- Shaft that carries and swings a dummy's left arm. All places are measured from its inner end.
- Lever: bore 10 H7, held by a 4 mm spring pin at 6.5.
- Two ball bearings, bore 10, centred at 43 and 105, locked by grub screws.
- Arm hub: bore 10 H7, arm axis at 164. It is pressed by springs against a hardened 4 mm dowel at 153.4, which must sit tight in the shaft. Seen from the inner end, the dowel is turned 7.3° clockwise from the lever's pin.
- The springs rest on a DIN 471 circlip, groove centred at 184.4.
- Loads: 15 N m of torque; 28 N m of bending when the arm is knocked sideways, along the shaft.
- 600 a year.

The arm overhangs the outer bearing by 59, so a knock bends the shaft there: 28 N m / 98 mm³ = about 290 MPa. S235 would stay bent. Quenched and tempered 42CrMo4 holds it at the 10 mm that the bearings allow.

The dowel's hole costs little. It runs along the neutral axis of a sideways knock, so the stress there is only about 320 MPa.

The shaft is ground to 9.98, to slide through bearings, lever and hub. The lever's hole is 4.0 for a spring pin, which grips by itself. The dowel's is reamed to 3.98, so that it presses in. The 7.3° between them sets the arm's angle, with nothing to adjust later.

Total length is 188: the lever's pin needs its 6.5 at one end, and the 9.6 × 1.1 circlip groove keeps 3 of shaft outside it. Ends are chamfered 0.6, and the shaft is blackened.

The model, in build123d:

```python
"""Left shoulder shaft. Its inner end is at z = 20 and its outer end at z = -168, so a place measured from the inner end lies that far below z = 20."""

import functools
import math
from build123d import *

CRANK, ROD, ROCKER, CENTRES = 35, 120, 50, 125
LEVER_T = 10
LEVER_GAP = 8.5
SHAFT_D, SHAFT_PLAY, SHAFT_CHAMFER, CROSS_PIN = 10, 0.02, 0.6, 4
LEFT_X = 234
LEFT_PLATE = 90
LEFT_SHAFT = (70, 258)
ROCKER_NEAR, ROCKER_FAR = (math.degrees(math.acos((CENTRES**2 + ROCKER**2 - (ROD + s * CRANK) ** 2) / (2 * CENTRES * ROCKER))) for s in (-1, 1))
ARM_LOW = 22  # degrees from hanging
HUB_FLATS = 19
DETENT_PRESS = 0.02
DETENT_DEEP = 1.7
DISC_FREE = 1.55
DISC_SQUEEZE = 0.15
DISCS = 6
THRUST_WASHER = (10.5, 20, 2)
CLIP_T = 1
CLIP_GROOVE = (9.6, 1.1)
DETENT_AT = HUB_FLATS / 2 - DETENT_DEEP + CROSS_PIN / math.sqrt(2)  # the pin's axis, from the arm's
DISC_H = DISC_FREE - DISC_SQUEEZE
CLIP_AT = HUB_FLATS / 2 + DISCS * DISC_H + THRUST_WASHER[2]
UP = (Align.CENTER, Align.CENTER, Align.MIN)


def round_tube(d, wall, length):
    with BuildPart(mode=Mode.PRIVATE) as tube:
        Cylinder(d / 2, length, align=UP)
        Cylinder(d / 2 - wall, length, align=UP, mode=Mode.SUBTRACT)
    return tube.part


def turned(*profile):
    """A body of revolution about Z from (radius, z) corners."""
    with BuildPart(mode=Mode.PRIVATE) as body:
        with BuildSketch(Plane.XZ):
            Polygon(*profile, align=None)
        revolve(axis=Axis.Z)
    return body.part


LEFT_CLOCK = ARM_LOW - ROCKER_NEAR
LEFT_HUB = LEFT_PLATE - LEFT_X
ROCKER_MID = LEVER_GAP + LEVER_T / 2


def detent_places(hub):
    """Along a shaft whose hub is there: the detent's pin, on the rocker's side, and the middle of the circlip's groove, on the other."""
    out = math.copysign(1, hub - ROCKER_MID)
    return hub - out * DETENT_AT, hub + out * (CLIP_AT + CLIP_T - CLIP_GROOVE[1] / 2)


def shoulder_shaft(start, end, hub, clock):
    """Along Z, with the lever, here called the rocker, toward X. The second cross hole is reamed for the detent's pin, and clocks the arm."""
    r, c, (pin, groove) = (SHAFT_D - SHAFT_PLAY) / 2, SHAFT_CHAMFER, detent_places(hub)
    with BuildPart() as shaft:
        add(turned((0, start), (r - c, start), (r, start + c), (r, end - c), (r - c, end), (0, end)))
        with Locations(Pos(0, 0, ROCKER_MID) * Rot(90, 0, 0)):
            Cylinder(CROSS_PIN / 2, 2 * SHAFT_D, mode=Mode.SUBTRACT)
        with Locations(Pos(0, 0, pin) * Rot(0, 0, clock) * Rot(90, 0, 0)):
            Cylinder((CROSS_PIN - DETENT_PRESS) / 2, 2 * SHAFT_D, mode=Mode.SUBTRACT)
        with Locations((0, 0, groove - CLIP_GROOVE[1] / 2)):
            add(washer(CLIP_GROOVE[0], 2 * SHAFT_D, CLIP_GROOVE[1]), mode=Mode.SUBTRACT)
    return shaft.part


LEFT_SHAFT_ENDS = [LEFT_PLATE - x for x in LEFT_SHAFT[::-1]]


@functools.cache
def washer(bore, d, thick):
    return round_tube(d, (d - bore) / 2, thick)


result = shoulder_shaft(*LEFT_SHAFT_ENDS, LEFT_HUB, LEFT_CLOCK)
```
